Under a show figure's overall, the trunk needs a firm body. This part forms the belly, the sides of the chest and the trunk's floor. Two are needed a year.

Datum: the underside of the trunk frame's foot disc, on the waist axis.

- Foot disc: four M4 threads on a 100 mm circle, reached from below. They take button screws, with heads 2.2 mm high.
- Below: the pelvis's fixed lid is 7 mm under the datum, and the trunk turns over it. A 74 mm shaft flange comes up through the floor.
- Inside: shoulder motors reach 152 mm to each side, and bolt heads 161.5 mm at 326 mm height. The part goes on over them from below.
- Access: the chest and the back must open from 133 mm above the datum, with separate covers.
- Harness: 44 mm straps hide the front seams. Their middles are 86 mm from the centre at 48 mm height and lean outward by 7.5 degrees.
- Shoulder openings begin 348 mm up.
- Load: clothing and harness only.

A body shape with cloth folds, needed twice a year, suits printing in PA12. A 2.5 mm wall is enough to carry clothing.

The floor is 3 mm thick, which leaves 4 mm above the pelvis's lid. The button screws' heads take 2.2 mm of that and leave 1.8 mm, so the trunk turns without rubbing. Cap screws won't do: their 4 mm heads would touch the lid. A 78 mm hole clears the shaft's flange, and four 4.5 mm holes take the screws into the foot disc.

At the motors' height the sides are about 164 mm from the centre, leaving some 10 mm between motor and wall. The bolt heads higher up have about 1.5 mm.

Up to 133 mm the shell is a closed ring, which keeps it stiff. Above that the back is open, and in front only two side strips go on to 345 mm, just under the shoulder openings. The front opening widens upward at the straps' own lean. Its edge runs about 8 mm inside each strap's outer edge, so the webbing covers the seam. The edges are set back 0.3 mm for the covers.

The part in CadQuery (millimetres):

```python
"""Waist shell. z counts from the floor under the stage: the brief's datum lies at z = 945, on the z axis. The figure faces -y."""

import math
import cadquery as cq

WALL = 2.5  # the body forms under the suit are printed, not laminated


def both_sides(rows):
    return [(s, -half, half, y0, y1, n) for s, half, y0, y1, n in rows]


TRUNK = both_sides([(942, 160, -112, 110, 2.7), (1000, 160, -114, 106, 2.8), (1080, 162, -116, 106, 3), (1150, 164, -120, 108, 3.2), (1240, 165, -120, 110, 3.4),
                    (1310, 166, -108, 104, 3.5), (1350, 166, -93, 92, 3.5), (1374, 165, -79, 80, 3.4), (1390, 158, -68, 71, 3), (1402, 122, -62, 66, 2.4), (1412, 80, -58, 62, 2.1)])
BIB_Z, YOKE_Z, SEAM = 1078, 1290, 0.3  # the chest cover's edges run under the straps
STRAP_FOOT = 86
STRAP_LEAN = 7.5
BELT_Z = (947, 993)
WAIST_HEIGHT, WAIST_FLANGE = 58, 74
COLLAR_T = 8
RUN_GAP = 2
WAIST_PLATE_Z = 877
SHELL_PCD = 100
Z = cq.Vector(0, 0, 1)


def sin(angle):
    return math.sin(math.radians(angle))


def cos(angle):
    return math.cos(math.radians(angle))


def tan(angle):
    return math.tan(math.radians(angle))


def block(x0, x1, y0, y1, z0, z1):
    return cq.Workplane(origin=(x0, y0, z0)).box(x1 - x0, y1 - y0, z1 - z0, centered=False)


def even(rows, count):
    """Rows at even steps, on curves that pass through the given ones and never overshoot them."""
    steps = [math.hypot(b[0] - a[0], max(abs(v - u) for u, v in zip(a[1:5], b[1:5]))) for a, b in zip(rows, rows[1:])]
    rates = [[(v - u) / h for u, v in zip(a, b)] for a, b, h in zip(rows, rows[1:], steps)]
    slopes = [rates[0], *([2 * p * q / (p + q) if p * q > 0 else 0 for p, q in zip(a, b)] for a, b in zip(rates, rates[1:])), rates[-1]]
    out = []
    for i in range(count):
        s, k = i * sum(steps) / (count - 1), 0
        while k < len(steps) - 1 and s > steps[k]:
            s, k = s - steps[k], k + 1
        t, h = s / steps[k], steps[k]
        out.append([(1 + 2 * t) * (1 - t) ** 2 * a + t * (1 - t) ** 2 * h * p + t * t * (3 - 2 * t) * b + t * t * (t - 1) * h * q
                    for a, b, p, q in zip(rows[k], rows[k + 1], slopes[k], slopes[k + 1])])
    return out


def girth(row, around):
    """Points round one row, beginning at +y."""
    _, x0, x1, y0, y1, n = row
    turns = [90 + 360 * k / around for k in range(around)]
    reach = [(abs(cos(t)) ** n + abs(sin(t)) ** n) ** (-1 / n) for t in turns]
    return [((x0 + x1 + (x1 - x0) * r * cos(t)) / 2, (y0 + y1 + (y1 - y0) * r * sin(t)) / 2) for t, r in zip(turns, reach)]


def skin(rows, count, around, relief, inset=0):
    """A smooth body lofted through rows. inset gives the room inside a wall, which runs out of both ends;
    relief(z, x, y) raises folds and features."""
    rows = even(rows, count)
    grid = [[cq.Vector(x, y, row[0]) for x, y in girth(row, around)] for row in rows]
    wires = []
    for i, points in enumerate(grid):
        end, moved = (i == count - 1) - (i == 0), []
        below, above = grid[max(i - 1, 0)], grid[min(i + 1, count - 1)]
        for k, point in enumerate(points):
            normal = (points[(k + 1) % around] - points[k - 1]).cross(above[k] - below[k]).normalized()
            rise = relief(point.z, point.x, point.y) - inset
            if not end:
                moved.append(point + normal * rise)
            else:
                across = cq.Vector(normal.x, normal.y, 0)
                moved.append(point + across * (rise / max(across.Length, 0.3) ** 2) + Z * (end * 0.1 * inset))
        spline = cq.Edge.makeSpline(moved, periodic=True, parameters=list(range(around + 1)))
        wires.append(cq.Wire.assembleEdges([spline]))
    return cq.Workplane(obj=cq.Solid.makeLoft(wires))


def bump(*offsets):
    """A bell of height 1; each offset is a distance over the bell's width."""
    return math.exp(-sum(o * o for o in offsets))


def trunk_relief(z, x, y):
    """The zip's crease, and the folds that the belt gathers."""
    folds = sum(4 * bump(x / 42, (z - at + x * x / 500) / 10) for at in (1028, 1060))
    return (folds - 2.5 * bump(x / 12, (z - 1200) / 110)) * (y < 0)


def trunk_body(inset=0):
    return skin(TRUNK, 46, 44, trunk_relief, inset)


SPINE_Z = WAIST_PLATE_Z + WAIST_HEIGHT + RUN_GAP + COLLAR_T
FAR = 400


def strap_x(z):
    return STRAP_FOOT + (z - BELT_Z[1]) * tan(STRAP_LEAN)


def bib(grow):
    """The chest cover seen from the front."""
    half = [(strap_x(BIB_Z) + 14 + grow, BIB_Z - grow), (strap_x(YOKE_Z) + 14 + grow, YOKE_Z - grow), (200, YOKE_Z - grow), (200, 1450)]
    return half + [(-x, z) for x, z in half[::-1]]


floor = block(-FAR / 2, FAR / 2, -FAR / 2, FAR / 2, SPINE_Z - 10, SPINE_Z)
room = trunk_body(WALL).cut(floor)
chest_cover = cq.Workplane("XZ", origin=(0, 10, 0)).polyline(bib(SEAM)).close().extrude(FAR + 10)
waist_holes = (
    cq.Workplane(origin=(0, 0, SPINE_Z))
    .circle((WAIST_FLANGE + 4) / 2)
    .polarArray(SHELL_PCD / 2, 45, 360, 4)
    .circle(4.5 / 2)
    .extrude(-5)
)

shell = (
    trunk_body()
    .cut(room)
    .cut(block(-FAR, FAR, -SEAM, FAR, BIB_Z - SEAM, 1450))
    .cut(chest_cover)
    .cut(waist_holes)
)

result = shell
```
